Six paint hoses leave a conduit at a robot's elbow: two of 10 mm, two of 12 and two of 16, outside diameter. They need to be kept apart before they dive into a slot in the forearm's side.

Datum is the elbow's flat wall and the conduit's gland. The gland's axis runs parallel to the wall, 58 mm out, and its bore is 56 mm. The slot begins 114 mm ahead of the gland and lies inside the plane of the wall, so the hoses have to head inwards. A 4 mm bracket leg covers the wall, 52 mm above and below the gland's axis and 80 mm forward. Screws may pass through it into the aluminium wall behind.

The hoses tug and twist as the elbow works. They must neither chafe on each other nor be pinched. Solvent and overspray are about. Make it for 300 robots a year.

The hoses want separate holes with some length to them, at places that already steer them towards the slot. A block cut from 20 mm plate in 6061-T6 gives 20 mm of guidance, and black anodising protects it.

Each hole is 0.5 mm larger than its hose, so the hose can slide and twist without being squeezed. The holes' centres lie 23 to 54 mm from the wall, all nearer than the conduit's 58 mm, which starts the bundle inwards. The thinnest wall between two holes is 2.5 mm.

The hoses bend over the holes' mouths as they tug and twist, and would chafe through on sharp ones. So both mouths of every hose hole have a 1 mm radius, cut ahead of the anodising; that leaves 0.5 mm of flat between the closest holes and 18 mm of straight bore.

The body reaches 68 mm out from the wall and is 68 mm high, with its outer corners rounded by 5 mm. Feet 8 mm thick extend to 50 mm above and below centre, just inside the bracket's leg. One M6 screw goes through each, 84 mm apart, where the hoses don't hide them.

Closed holes mean that a hose is threaded in before its end fitting goes on. A split comb would avoid that, with more screws.

CAD program (build123d, mm):

```python
"""Hose comb."""

import math
from collections import namedtuple
from functools import cache
from build123d import *

def sin(degrees):
    return math.sin(math.radians(degrees))


def cos(degrees):
    return math.cos(math.radians(degrees))


def tan(degrees):
    return math.tan(math.radians(degrees))


A2_Y, A2_Z = -180, 890
ARM_LENGTH = 1250
A2_POSE = 24
A3_POSE = 8
DRAFT = 1
BRACKET_T = 4
ELBOW_Z = (100, 436)
ELBOW_X = 171
CLAMP_Y = -38
CLAMP_Z = 270
CLAMP_H = 104
WORLD = Location()
ARM = Pos(0, A2_Y, A2_Z) * Rot(A2_POSE, 0, 0)
FORE = ARM * Pos(0, 0, ARM_LENGTH) * Rot(A3_POSE, 0, 0)
ELBOW_LEFT = FORE * Pos(ELBOW_X, 0, ELBOW_Z[0]) * Rot(0, -DRAFT, 0) * Pos(0, 0, -ELBOW_Z[0])
CLAMP = ELBOW_LEFT * Pos(0, CLAMP_Y, CLAMP_Z)
LEFT = (1, 0, 0)
AHEAD = (0, -1, 0)
CUT = Mode.SUBTRACT


def both(size):
    return (-size, size)


def polar(radius, count, z=0, start=0):
    return [(radius * cos(start + k * 360 / count), radius * sin(start + k * 360 / count), z) for k in range(count)]


def outline(points):
    """A face from corners (x, y), or (x, y, radius) where they are rounded."""
    face = Face(Wire.make_polygon([p[:2] for p in points]))
    for p in points:
        if len(p) > 2:
            face = face.fillet_2d(p[2], [min(face.vertices(), key=lambda v: math.hypot(v.X - p[0], v.Y - p[1]))])
    return face


def prism(face, span, plane=Plane.XY):
    """The face, drawn on the plane, between two heights over it."""
    return Solid.extrude(plane.offset(span[0]) * face, plane.z_dir * (span[1] - span[0]))


def along_y(face, span):
    return prism(face, (-span[1], -span[0]), Plane.XZ)


def broken(profile, size=0.5):
    """A lathe profile (r, z) with its outside corners chamfered; a third number gives a corner its own chamfer."""
    area = sum(a[0] * b[1] - b[0] * a[1] for a, b in zip(profile, profile[1:] + profile[:1]))
    points = []
    for before, here, after in zip(profile[-1:] + profile[:-1], profile, profile[1:] + profile[:1]):
        back, on = Vector(before[:2]) - Vector(here[:2]), Vector(after[:2]) - Vector(here[:2])
        square = abs(back.normalized().dot(on.normalized())) < 0.05 and on.cross(back).Z * area > 0
        cut = here[2] if len(here) > 2 else size * (square and here[0] > 0 and min(back.length, on.length) >= 1.9)
        points += [tuple(Vector(here[:2]) + way.normalized() * cut)[:2] for way in (back, on)] if cut else [here[:2]]
    return points


def section(profile, size=0.5):
    """The half section of a turned piece, on the XZ plane."""
    return Plane.XZ * Face(Wire.make_polygon(broken(profile, size)))


def turned(profile, size=0):
    return Solid.revolve(section(profile, size), 360, Axis.Z)


def ring(inner, outer, z0, z1):
    return [(inner, z0), (outer, z0), (outer, z1), (inner, z1)]


PITCHES = {3: 0.5, 4: 0.7, 5: 0.8, 6: 1, 8: 1.25, 10: 1.5, 12: 1.75, 16: 2, 20: 2.5}
TAP_DRILLS = {3: 2.5, 4: 3.3, 5: 4.2, 6: 5, 8: 6.8, 10: 8.5, 12: 10.2, 16: 14, 20: 17.5}
CLEARANCES = {3: 3.4, 4: 4.5, 5: 5.5, 6: 6.6, 8: 9, 10: 11, 12: 13.5, 16: 17.5}
COUNTERBORES = {3: 6.5, 4: 8, 5: 10, 6: 11, 8: 15, 10: 18, 12: 20, 16: 26}
CAP_HEADS = {3: (5.5, 2.5), 4: (7, 3), 5: (8.5, 4), 6: (10, 5), 8: (13, 6), 10: (16, 8), 12: (18, 10), 16: (24, 14)}  # diameter, key
BUTTON_HEADS = {4: (7.6, 2.5), 5: (9.5, 3), 6: (10.5, 4)}
WASHERS = {6: (6.4, 12, 1.6), 12: (13, 24, 2.5), 16: (17, 30, 3)}  # ISO 7089
Hole = namedtuple("Hole", "at along d depth kind tap thread", defaults=(0, 0))  # kind: through, blind, flat or reamed


def hole(at, along, d, depth, kind="through", tap=0, thread=0):
    return Hole(Vector(at), Vector(along).normalized(), d, depth, kind, tap, thread)


def tapped(at, along, size, thread, through=False):
    return hole(at, along, TAP_DRILLS[size], thread if through else thread + 2 * PITCHES[size], "through" if through else "blind", size, thread)


def drill(holes, lead=1.5):
    """Cuts the holes from the piece being built."""
    tools = []
    for h in holes:
        r, end = h.d / 2, h.depth + lead * (h.kind == "through")
        rim = [(h.tap / 2, -lead), (h.tap / 2, end if h.kind == "through" else h.thread), (r, h.thread)] if h.tap else [(r, -lead)]
        rim = rim[:2] if h.tap and h.kind == "through" else [*rim, (r, end)]
        tools.append(Location(Plane(h.at, z_dir=h.along)) * turned([(0, -lead), *rim, (0, end + r * tan(31) * (h.kind in ("blind", "reamed")))]))
    for kind in (True, False):
        if some := [t for t, h in zip(tools, holes) if (h.kind == "flat") == kind]:
            add(some, mode=CUT)


def seen(frame, point, way, own):
    """A point and a direction of one frame, in the coordinates of another."""
    move = own.inverse() * frame
    at = (move * Pos(*point)).position
    return at, ((move * Pos(Vector(point) + Vector(way))).position - at).normalized()


class Screws:
    """Screws of one size. points: where the heads or their washers bear; way: out of the work; grip: from there to the thread; sunk: depth of the counterbore; grade: their class, or their plastic."""

    def __init__(self, frames, way, points, size, length, grip, sunk=0, head="ISO4762", seat=None, washer=False, grade=""):
        self.grade = grade
        self.size, self.length, self.grip, self.sunk, self.head, self.seat = size, length, grip, sunk, head, seat or COUNTERBORES[size]
        frames = frames if isinstance(frames, list) else [frames]
        self.each, self.washer = len(points), WASHERS[size][2] if washer else 0
        self.seats = [seen(frame, point, way, WORLD) for frame in frames for point in points]

    def local(self, own, sets):
        return [seen(WORLD, at, way, own) for k, (at, way) in enumerate(self.seats) if sets is None or k // self.each in sets]

    def clear(self, own=WORLD, sets=None, depth=None):
        seats = self.local(own, sets)
        bores = [hole(at + way * self.sunk, -way, self.seat, self.sunk, "flat") for at, way in seats if self.sunk]
        return [hole(at + way * self.sunk, -way, CLEARANCES[self.size], (depth or self.grip) + self.sunk) for at, way in seats] + bores

    def passing(self, own, start, depth, sets=None, d=None):
        return [hole(at - way * start, -way, d or CLEARANCES[self.size], depth) for at, way in self.local(own, sets)]

    def tapped(self, own=WORLD, sets=None, through=None, deep=None):
        thread = through or deep or math.ceil(self.length - self.washer - self.grip + 2 * PITCHES[self.size])
        return [tapped(at - way * self.grip, -way, self.size, thread, bool(through)) for at, way in self.local(own, sets)]

    def copies(self):
        return [Location(Plane(at + way * self.washer, z_dir=way)) * make_screw(self.head, self.size, self.length) for at, way in self.seats]

    def washers(self):
        return [Location(Plane(at, z_dir=way)) * make_sleeve(*WASHERS[self.size]) for at, way in self.seats]


def hexagon(flats, z):
    return prism(outline([p[:2] for p in polar(flats / 2 / cos(30), 6)]), z)


@cache
def make_screw(head, size, length):
    d, key = (CAP_HEADS if head == "ISO4762" else BUTTON_HEADS)[size]
    high, tip = size if head == "ISO4762" else 0.55 * size, min(0.12 * size, 0.6)
    top = [(d / 2, 0.9 * high), (d / 2 - 0.09 * high, high)] if head == "ISO4762" else [(d / 2, 0.15 * high), (0.45 * d, 0.4 * high), (0.62 * key, high)]
    with BuildPart() as screw:
        revolve(section([(0, -length), (size / 2 - tip, -length), (size / 2, tip - length), (size / 2, 0), (d / 2, 0), *top, (0, high)], 0), Axis.Z)
        add(hexagon(key, (0.45 * high, high + 1)), mode=CUT)
    return screw.part


def on_x(x, ys, zs):
    return [(x, y, z) for y in ys for z in zs]


COMB_SCREWS = Screws(CLAMP, LEFT, on_x(BRACKET_T + 8, (-60,), both(42)), 6, 20, BRACKET_T + 8)
COMB_Y, COMB_OUT, COMB_HALF = (-70, -50), 68, 34
MOUTH_R = 1  # rounds both mouths of the hose holes, which the hoses bend over
PAINT_HOSES = [(23, 23, 10), (37, 23, 12), (54, 15, 16), (54, -4, 16), (52, -22, 12), (36, -22, 10)]  # x and z in the comb, diameter
COMB_HOLES = [*(hole((x, COMB_Y[1], z), AHEAD, d + 0.5, COMB_Y[1] - COMB_Y[0]) for x, z, d in PAINT_HOSES), *COMB_SCREWS.clear(CLAMP, depth=8)]


def comb_blank():
    foot, tip = BRACKET_T + 8, CLAMP_H / 2 - 2
    side = [(BRACKET_T, -tip), (foot, -tip), (foot, -COMB_HALF), (COMB_OUT, -COMB_HALF, 5), (COMB_OUT, COMB_HALF, 5), (foot, COMB_HALF), (foot, tip), (BRACKET_T, tip)]
    return along_y(outline(side), COMB_Y)


def one(*solids, less=(), holes=()):
    """A bought part from plain solids."""
    with BuildPart() as part:
        for solid in solids:
            add(solid)
        for solid in less:
            add(solid, mode=CUT)
        drill(holes)
    return part.part


def make_sleeve(d, outer, length):
    return one(turned(ring(d / 2, outer / 2, 0, length), 0.3))


with BuildPart() as comb:
    add(comb_blank())
    drill(COMB_HOLES)
    mouths = [wire for face in comb.faces().filter_by(Plane.XZ) for wire in face.inner_wires()]
    fillet([edge for wire in mouths for edge in wire.edges()], MOUTH_R)

result = comb.part
```
